The ends of a pulley's axle need a permanent stop that keeps the side plates on. Design that stop; with two per pulley we use 20,000 a year.

Take the axle's end shoulder as datum. The axle is 11.99 mm with a 0.3 mm chamfer, and from the shoulder a ductile 6 mm tip projects, with a 0.4 mm radius at its root. The tip will be spread over your part by orbital riveting. Your part must seat on the shoulder, so that the force of riveting goes into the axle and not into the bearings.

The plate's outer face lies level with the shoulder. On it lies a washer, 15 mm outside, 12.2 mm bore and 0.8 mm thick, which your part must centre and retain without clamping. The plates, with the bearings and spacers between them, are together 0.3 mm shorter than the axle is from shoulder to shoulder.

Normally the plates press inward. At the pulley's breaking load a tilting plate may pry at one side of the washer's rim with about 1.4 kN. Nothing may stand more than 7 mm beyond the shoulder, or catch hands or clothing. It is used outdoors.

A 12 mm hub, 0.8 mm high, goes through the washer and lands on the axle's shoulder. It centres the washer and takes the riveting force, while the 15 mm rim above holds the washer without clamping it. The hub is only as high as the washer is thick, so the washer owes its freedom to the 0.3 mm of end play between the shoulders.

The 6.1 mm bore passes the tip, and a 0.4 mm chamfer at the hub clears the tip's root radius. At the outer end a 7.4 mm counterbore, 0.9 mm deep with a coned floor below, receives the spread metal. The head locks behind the narrower bore and ends almost flush.

Outside, a 1 mm straight rim runs into a cone that narrows to 7.8 mm. The collar is 3.2 mm high and has little for a sleeve to catch on.

It is 304 stainless, cold headed and then pierced. Hub, cone and counterbore all open along the axis, so the tools form them without undercuts, and heading hardens the steel against prying.

CAD program (OpenSCAD, mm):

```openscad
// Rivet collar.

$fn = 96;

washer_t = 0.8;
tip_root_r = 0.4;
collar_bore = 6.1;
rivet_d = 7.4;
// the head fills a counterbore with a coned floor
rivet_h = 0.9;
rivet_sink = 1.5;
collar_d = 15;
collar_top_d = 7.8;
collar_rim = 1;
collar_h = 3.2;
hub_d = 12;  // the collar's hub centres the washer and reaches through it to the shoulder

rivet_seat = [
    [collar_bore / 2, collar_h - rivet_sink],
    [rivet_d / 2, collar_h - rivet_h],
    [rivet_d / 2, collar_h]
];
collar_outside = [
    [collar_top_d / 2, collar_h],
    [collar_d / 2, washer_t + collar_rim],
    [collar_d / 2, washer_t],
    [hub_d / 2, washer_t],
    [hub_d / 2, 0],
    [collar_bore / 2 + tip_root_r, 0],
    [collar_bore / 2, tip_root_r]
];

module collar() {
    rotate_extrude()
        polygon(concat(rivet_seat, collar_outside));
}

collar();
```
